The round load disc of a warehouse robot sits in an opening of 394 mm radius in the robot's cover and rises 60 mm, at most 62, while it may turn without end; its lower stop lets it sink 2 below its rest. Fingers must not get under it when it is up, so the disc needs a guard that moves with it. Heights are from the floor, disc down. The disc's rim has a radius of 386 mm, is 20 mm deep from 285 downward, and has ten M4 threads at 275, at 2, 40, 80 and so on to 320 and 358 degrees. The cover's edge lies between 281 and 284, and everything fixed under the disc's rim stays below 216. It works at 5 to 40 °C; 300 a year.

The guard has to close the gap at every height. Its foot is at 220 with the disc down, so at 60 up it stands at 280, just under the cover's edge, and at 62 it is still within the edge's thickness. Down, it clears what lies below by 4, and on the lower stop by 2.

It carries no load, so it is a strip of 2 mm ABS, 64 high, laser cut and bent hot round a drum. That needs no mould for a ring 776 across, and the strip can be sprung open and wrapped round the rim. Its outside lies 6 from the cover, which leaves room for low screw heads.

ABS grows more with heat than the aluminium rim, by about 0.065 mm per metre and degree. The ends therefore leave a seam of about 3 mm, and the holes are 5.5 for M4 screws. From 20 to 40 °C the strip, 2.4 m long, outgrows the rim by some 3 mm. The play in the two end holes takes 1.5 of that; the rest bows the strip out by less than 1 mm between screws, which the gap of 6 allows. A screw sits 2 degrees to each side of the seam's middle, so that neither end can stand out and catch.

CAD program (FreeCAD, mm):

```python
"""Guard skirt."""

import math
import FreeCAD as App
import Part
from FreeCAD import Vector


def sin(angle):
    return math.sin(math.radians(angle))


def cos(angle):
    return math.cos(math.radians(angle))


def polar(radius, angle):
    return radius * cos(angle), radius * sin(angle)


FASCIA_HOLE = 5.5  # room for the plastic to grow
SPIDER_RIM = (358, 386)
SKIRT_T, SKIRT_FOOT, SKIRT_H, SKIRT_SCREW_Z, SKIRT_SEAM = 2, 220, 64, 275, 0.5  # the seam in degrees
SKIRT_ANGLES = [2, *range(40, 360, 40), 358]


def hole(d, z0, z1, angle, radius, z):
    """A cutter that points outward in that direction, from z0 to z1 about the radius."""
    start = Vector(*polar(radius + z0, angle), z)
    return Part.makeCylinder(d / 2, z1 - z0, start, Vector(*polar(1, angle), 0))


foot = Vector(0, 0, SKIRT_FOOT)
up = Vector(0, 0, 1)
skirt = Part.makeCylinder(SPIDER_RIM[1] + SKIRT_T, SKIRT_H, foot, up, 360 - SKIRT_SEAM)
skirt.rotate(Vector(0, 0, 0), up, SKIRT_SEAM / 2)
skirt = skirt.cut(Part.makeCylinder(SPIDER_RIM[1], SKIRT_H, foot, up))
for angle in SKIRT_ANGLES:
    skirt = skirt.cut(hole(FASCIA_HOLE, -1, 5, angle, SPIDER_RIM[1], SKIRT_SCREW_Z))

result = skirt
Part.show(result)
```
